- Holds a welding torch with its shock sensor on a robot's tool flange, in line with the flange's axis.
- Datum: flange face and axis. The face has four M6 on a 40 circle, a 6 mm dowel at radius 20, and a 25 bore from which the torch cable comes.
- Sensor: mounting flange 67 across, four M4 on a 58 circle, a 46.6 nose that reaches 18 forward. Behind its mounting face, sensor, swivel and the cable's stiff end take 130 mm. It goes in from the side with its swivel, which together take 94 mm; the cable's end is screwed on afterwards, from behind.
- Torch and sensor weigh 1.9 kg, centred 185 mm ahead of the flange.
- The bracket turns with the flange. A motor housing stands 69 mm from the axis, up to 47 mm ahead of the face.
- Heat and spatter. 300 a year.

The sensor must sit on the axis with the cable coming up behind it, so the bracket goes round them. It is a U with a foot on the flange, a web at the side and a head for the sensor. One strip of 10 mm 5052 with two bends makes it, and this alloy takes the 15 mm inside radius.

The length follows from the cable. The head's inner face is at 152, so 130 mm of stiff parts leave 12 mm above the foot, where the cable is free to flex. One open side lets the sensor in, drawn back 20 mm to bring its nose under the head. That works only without the cable's end: sensor and swivel take 94 of the 142 mm between foot and head, and leave 48.

The web's outer face is 61 from the axis, and I narrow it to 54 wide there. Its corners then turn at 66.7, inside the 69 allowed. Held level, the torch gives 1.9 x 9.81 x 0.185 = 3.4 N m, or 4 MPa in that section.

Holes of 27 and 47 pass cable and nose. The dowel brings back one point of the foot, but not its angle: in the 6.6 screw holes the bracket can still turn half a degree about it either way. The wire's end lies 82 mm to the side of the dowel, so it can move by 0.7 mm. Whenever the bracket has been off, the wire's end must be checked against a fixed pointer, and the tool point corrected, before the robot welds.

CAD program (build123d, mm):

```python
"""Torch bracket. The flange's narrower bore and the sensor hold the torch cable clear of the bracket."""

import math
from collections import namedtuple
from build123d import *

STOCK = 3  # on each machined face of a casting
LEAD = 0.5  # chamfer at the mouth of a seat
CLEAR = {3: 3.4, 4: 4.5, 5: 5.5, 6: 6.6, 8: 9, 10: 11, 12: 13.5, 16: 18}
WAY = {s + a: Vector(*[(1 if s == "+" else -1) * (a == b) for b in "XYZ"]) for s in "+-" for a in "XYZ"}


def spot(side, level, at=(0, 0)):
    point = list(at[:2])
    point.insert("XYZ".index(side[1]), level)
    return Vector(*point)


def on(side, level, at=(0, 0)):
    return Plane(spot(side, level, at), x_dir=spot(side, 0, (1, 0)), z_dir=WAY[side])


def polar(r, angle, at=(0, 0)):
    return at[0] + r * math.cos(math.radians(angle)), at[1] + r * math.sin(math.radians(angle))


def ring(d, count, at=(0, 0), start=None):
    """Points on a bolt circle."""
    return [polar(d / 2, (180 / count if start is None else start) + 360 * k / count, at) for k in range(count)]


def cornered(corners):
    """An outline from the corners (u, v, r) of a polygon."""
    circles = []
    for a, (u, v, r), b in zip(corners[-1:] + corners, corners, corners[1:] + corners):
        back, forth = Vector(a[0] - u, a[1] - v).normalized(), Vector(b[0] - u, b[1] - v).normalized()
        centre = Vector(u, v) + (back + forth).normalized() * (r / math.sin(math.radians(back.get_angle(forth)) / 2))
        circles.append((centre.X, centre.Y, math.copysign(r, forth.cross(back).Z)))
    return circles


def arcs(outline):
    """Each circle with the angles at which the outline meets and leaves it."""
    out = [math.degrees(math.atan2(b[1] - a[1], b[0] - a[0]) - math.acos((a[2] - b[2]) / math.dist(a[:2], b[:2]))) for a, b in zip(outline, outline[1:] + outline)]
    return [(c, a, a + ((b - a) % 360 if c[2] >= 0 else -((a - b) % 360))) for c, a, b in zip(outline, out[-1:] + out, out)]


def sketch(outline, side="+Z", level=0):
    if len(outline) == 1:
        return Face(Wire.make_circle(outline[0][2], on(side, level, outline[0])))
    bends = [[spot(side, level, polar(c[2], t, c)) for t in (a, (a + b) / 2, b)] for c, a, b in arcs(outline)]
    edges = []
    for bend, after in zip(bends, bends[1:] + bends):
        if (bend[0] - bend[2]).length > 1e-6:
            edges.append(Edge.make_three_point_arc(*bend))
        if (bend[2] - after[0]).length > 1e-6:
            edges.append(Edge.make_line(bend[2], after[0]))
    return Face(Wire(edges))


def pad(outline, side, start, end, mode=Mode.ADD):
    """Extrudes an outline along the side's axis from start to end."""
    extrude(sketch(outline, side, start), abs(end - start), dir=spot(side, math.copysign(1, end - start)), mode=mode)


def round_solid(profile, side="+Z", at=(0, 0)):
    """A profile of (diameter, level) or (diameter, level, corner radius), revolved about the side's axis through at."""
    points = [spot(side, p[1], (at[0] + p[0] / 2, at[1])) for p in profile]
    face = Face(Wire.make_polygon(points))
    for p, point in zip(profile, points):
        if len(p) > 2:
            face = face.fillet_2d(p[2], [face.vertices().sort_by_distance(point)[0]])
    return Solid.revolve(face, 360, Axis(spot(side, 0, at), WAY[side]))


def steps(*lands):
    """The profile of a stepped shaft or bore from its lands (diameter, from, to)."""
    return [(0, lands[0][1]), *[(d, z) for d, *ends in lands for z in ends], (0, lands[-1][2])]


def holes(d, side, points, start, end):
    add([round_solid(steps((d, start, end)), side, at) for at in points], mode=Mode.SUBTRACT)


Fold = namedtuple("Fold", "path side t r")  # the middle line of a bent sheet, seen from that side; thickness; inside radius


def folded(fold, start, end):
    """Extrudes a bent sheet's section along its bends."""
    points = [Vector(*p) for p in fold.path]
    runs = [(b - a).normalized() for a, b in zip(points, points[1:])]
    left, right = [], []
    for point, a, b in zip(points, runs[:1] + runs, runs + runs[-1:]):
        out, turn = Vector(-(a + b).Y, (a + b).X) * (fold.t / 2 / (1 + a.dot(b))), a.cross(b).Z
        for edge, corner, inner in ((left, point + out, turn > 0), (right, point - out, turn < 0)):
            edge.append((corner.X, corner.Y, 0 if abs(turn) < 1e-9 else fold.r + fold.t * (not inner)))
    pad(cornered(right + left[::-1]), fold.side, start, end)


Holes = namedtuple("Holes", "name side level points d depth kind through pitch frame", defaults=("drill", True, None, Location()))


def drilled(name, side, level, points, size, depth):
    return Holes(name, side, level, points, CLEAR[size], depth)


SEAL_WAY = 2.5


def machine(features):
    """Takes the features out of the piece that is being built."""
    faces, seats, drills = [], [], []
    for f in features:
        out = 1 if f.side[0] == "+" else -1
        if isinstance(f, Holes):
            core = [(f.d - f.pitch, f.level - out * (f.depth + 3 * f.pitch), f.level - out * f.depth)] if f.kind == "tap" and not f.through else []
            drills += [f.frame * round_solid(steps(*core, (f.d, f.level - out * f.depth, f.level + out)), f.side, at) for at in f.points]
        elif f.kind == "groove":
            inner, outer = (2 * f.outline[0][2] + way * SEAL_WAY for way in (-1, 1))
            seats.append(round_solid([(inner, f.level), (outer, f.level), (outer, f.top + out), (inner, f.top + out)], f.side, f.outline[0]))
        elif f.kind in ("seat", "mouth"):
            d = 2 * f.outline[0][2]
            seats.append(round_solid([(0, f.level), (d, f.level), (d, f.top - out * LEAD), (d + 4 * LEAD, f.top + out * LEAD), (0, f.top + out * LEAD)], f.side, f.outline[0]))
        else:
            faces.append(Solid.extrude(sketch(f.outline, f.side, f.level), WAY[f.side] * (abs(f.top - f.level) + STOCK)))
    for tools in (faces, seats, drills):
        if tools:
            add(tools, mode=Mode.SUBTRACT)


TOOL_SCREWS, TOOL_DOWEL = ring(40, 4), (-20, 0)
HOLDER_T, HOLDER_L, HOLDER_Y = 10, 162, 56
HOLDER_FOLD = Fold([(-40, HOLDER_T / 2), (HOLDER_Y, HOLDER_T / 2), (HOLDER_Y, HOLDER_L - HOLDER_T / 2), (-40, HOLDER_L - HOLDER_T / 2)], "+X", HOLDER_T, 15)
HOLDER_PLAN = [(0, 0, 37), (39, 32, -12), (27, 64, 0), (-27, 64, 0), (-39, 32, -12)]
SENSOR_SCREWS, SENSOR_Z = ring(58, 4), HOLDER_L - HOLDER_T
HOLDER_HOLES = [drilled("flange", "-Z", 0, TOOL_SCREWS, 6, HOLDER_T), Holes("dowel", "-Z", 0, [TOOL_DOWEL], 6.1, HOLDER_T), drilled("sensor", "+Z", HOLDER_L, SENSOR_SCREWS, 4, HOLDER_T)]

with BuildPart() as bracket:
    folded(HOLDER_FOLD, -40, 40)
    pad(HOLDER_PLAN, "+Z", 0, HOLDER_L, Mode.INTERSECT)
    holes(27, "+Z", [(0, 0)], 0, HOLDER_T)
    holes(47, "+Z", [(0, 0)], SENSOR_Z, HOLDER_L)
    machine(HOLDER_HOLES)

result = bracket.part
```
